- The foot of a hand-cranked scissor jack for small cars. It stands on asphalt or firm earth and carries the two lower arms.
- Datum: the line through the two arm pivots, which are 30 mm apart.
- Each pivot is a rivet: a 10 mm shank through one side, an 8 mm tail clamped in the other.
- The arm ends are 54 mm wide over their outer faces and must turn freely. Folded, their undersides lie 18 mm below the datum and slope up outward at 5 degrees.
- Ground no more than 30 mm below the datum, to keep the folded jack low.
- Stowage allows 105 mm across the arms.
- While lifting, each arm pushes with up to 9.6 kN at 21 degrees, half on each side. At full height, 362 mm, the jack may lean 3 degrees.
- Damp, salty storage.
- 300,000 a year.

The arms push mostly inward, against each other, so I want steel running straight from pivot to pivot. A tray in 2 mm S355 does this with its two side walls. They rise to 36 mm at the waist, where the rivets cross. The tightest spot is the 8 mm tail: 4.8 kN / (8 x 2) = 300 MPa bearing.

The waist leaves 0.3 mm beside each arm. Beyond it the outline widens to 92 mm, on a length of 135 mm. Four pierced dimples at 106 x 60 mm bite into the ground. A 3 degree lean at 362 mm moves the load 19 mm, inside the 30 mm to the dimples.

A 5 mm dog-bone emboss stiffens the floor, mostly toward the ends, as two windows cut through its narrow middle. With the pivots 24.5 mm above the underside, the arms still clear it. The ends curl up a little.

At this volume it is blanked, drawn, embossed, trimmed and pierced in a transfer die. That asks for one thickness, 45 degree emboss walls and generous radii. Electrocoat protects it.

The model, in CadQuery:

```python
"""Base. The origin is on the underside of the floor, 24.5 mm below the datum and midway between the pivots."""

from math import radians, tan
import cadquery as cq

RIVET_X = 15  # half the rivet spacing
T = 2
SIDE_PLAY = 0.3  # between walls that turn on each other
HOLE_PLAY = 0.3  # of pins in punched holes
LOWER_ROOT = 27
BASE_X, BASE_Y, WAIST_Y = 67.5, 46, LOWER_ROOT + SIDE_PLAY + T  # half sizes
WAIST_X, TOE_X, WAIST_R, TOE_R = 27, 61, 25, 12
BASE_R = 4  # inner radius at the foot of the walls
RAMP_X, RAMP_R = 57, 20  # the ends curl up
WALL_HIGH, WALL_LOW = 36, 10
EMBOSS_H, EMBOSS_SLOPE, EMBOSS_R = 5, 45, 2
RIB_X, RIB_Y, RIB_R = 35, 2.5, 12  # the emboss, at its top
TRIANGLE_X, TRIANGLE_Y, TRIANGLE_R = 53, 19, 2
TRIANGLE_HOLE_D, TRIANGLE_HOLE_X = 10, 45
WINDOW_X, WINDOW_W, WINDOW_R = (6.5, 33), 21.5, 4
DIMPLE_X, DIMPLE_Y, DIMPLE_D, DIMPLE_H, DIMPLE_HOLE_D = 53, 30, 11, 1.2, 4.5
RIVET_Z = 24.5
RIVET_D, RIVET_TAIL_D = 10, 8


def bow_tie(*quarter):
    """Corners of an outline that is symmetric both ways, from those at +x, +y."""
    half = [(-x, y) for x, y in quarter[::-1]] + list(quarter)
    return [(x, -y) for x, y in half] + half[::-1]


def outline(corners, radii, amount):
    """Closed outline, its corners rounded by (x, radius), then offset by an amount."""
    wire = cq.Wire.makePolygon([cq.Vector(x, y, 0) for x, y in corners], close=True)
    for x, radius in radii:
        wire = wire.fillet2D(radius, [v for v in wire.Vertices() if abs(abs(v.X) - x) < 0.1])
    if amount:
        wire = wire.offset2D(amount)[0]
    return cq.Workplane("XY").add(wire).toPending()


def base_tray(inset):
    """The room between the base's walls and above its floor, inset from their outer faces."""
    top, past = WALL_HIGH + 5, BASE_X + 1 + inset
    corners = bow_tie((WAIST_X, WAIST_Y), (TOE_X, BASE_Y), (past + inset / 4, BASE_Y))
    ramps = (
        cq.Workplane("XY", origin=(0, 0, inset))
        .box(2 * (RAMP_X + RAMP_R - inset), 3 * BASE_Y, 2 * top, centered=(True, True, False))
        .edges("|Y")
        .fillet(RAMP_R - inset)
    )
    return (
        outline(corners, ((WAIST_X, WAIST_R), (TOE_X, TOE_R)), -inset)
        .extrude(top)
        .intersect(ramps)
        .edges()
        .filter(lambda e: e.Center().z < WALL_LOW and e.BoundingBox().xlen > 0.01)
        .fillet(BASE_R + T - inset)
    )


def base_emboss(lift):
    """The room under the dog-bone emboss (lift 0) or under its upper face (lift T), on a slab."""
    corners = bow_tie((RIB_X, RIB_Y), (TRIANGLE_X, TRIANGLE_Y))
    spread = EMBOSS_H / tan(radians(EMBOSS_SLOPE)) + lift * tan(radians(EMBOSS_SLOPE / 2))
    slab = cq.Workplane("XY", origin=(0, 0, -T)).box(
        3 * BASE_X, 3 * BASE_Y, T, centered=(True, True, False)
    )
    return (
        outline(corners, ((RIB_X, RIB_R), (TRIANGLE_X, TRIANGLE_R)), spread)
        .extrude(EMBOSS_H, taper=90 - EMBOSS_SLOPE)
        .edges(">Z")
        .fillet(EMBOSS_R + lift)
        .union(slab)
        .edges(cq.selectors.BoxSelector((-BASE_X, -BASE_Y, -0.1), (BASE_X, BASE_Y, 0.1)))
        .fillet(EMBOSS_R + T - lift)
        .translate((0, 0, lift))
    )


def base_form(lift):
    """All that lies above the base's underside (lift 0) or above its inner face (lift T)."""
    mouth = DIMPLE_D / 2 - lift * tan(radians(EMBOSS_SLOPE / 2))
    cone = cq.Solid.makeCone(mouth - DIMPLE_H / tan(radians(EMBOSS_SLOPE)), mouth, DIMPLE_H)
    dimples = (
        cq.Workplane("XY", origin=(0, 0, lift - DIMPLE_H))
        .rarray(2 * DIMPLE_X, 2 * DIMPLE_Y, 2, 2)
        .eachpoint(lambda loc: cone.moved(loc))
    )
    return base_tray(lift).cut(base_emboss(lift)).union(dimples)


def rivet_holes(z, half):
    """Holes for two shoulder rivets: the shanks pass the wall at -y, the tails the one at +y."""
    shanks, tails = (
        cq.Workplane("XZ")
        .pushPoints([(-RIVET_X, z), (RIVET_X, z)])
        .circle((d + HOLE_PLAY) / 2)
        .extrude(way * half)
        for way, d in ((1, RIVET_D), (-1, RIVET_TAIL_D))
    )
    return shanks.union(tails)


outside, inside, holes = base_form(0), base_form(T), rivet_holes(RIVET_Z, BASE_Y)

half = [(BASE_X, -T), (BASE_X, WALL_LOW), (WAIST_X, WALL_HIGH)]
side = (
    cq.Workplane("XZ")
    .polyline(half + [(-x, z) for x, z in half[::-1]])
    .close()
    .extrude(BASE_Y + 1, both=True)
    .edges("|Y and >Z")
    .fillet(TOE_R)
)

floor = cq.Workplane("XY", origin=(0, 0, -T))
depth = EMBOSS_H + 3 * T
windows = (
    floor.pushPoints([(-sum(WINDOW_X) / 2, 0), (sum(WINDOW_X) / 2, 0)])
    .rect(WINDOW_X[1] - WINDOW_X[0], WINDOW_W)
    .extrude(depth)
    .edges("|Z")
    .fillet(WINDOW_R)
)
triangle_holes = (
    cq.Workplane("XY", origin=(0, 0, -T))
    .pushPoints([(-TRIANGLE_HOLE_X, 0), (TRIANGLE_HOLE_X, 0)])
    .circle(TRIANGLE_HOLE_D / 2)
    .extrude(depth)
)
dimple_holes = (
    cq.Workplane("XY", origin=(0, 0, -T))
    .rarray(2 * DIMPLE_X, 2 * DIMPLE_Y, 2, 2)
    .circle(DIMPLE_HOLE_D / 2)
    .extrude(depth)
)

base = (
    outside.cut(inside)
    .intersect(side)
    .cut(windows)
    .cut(triangle_holes)
    .cut(dimple_holes)
    .cut(holes)
)

result = base
```
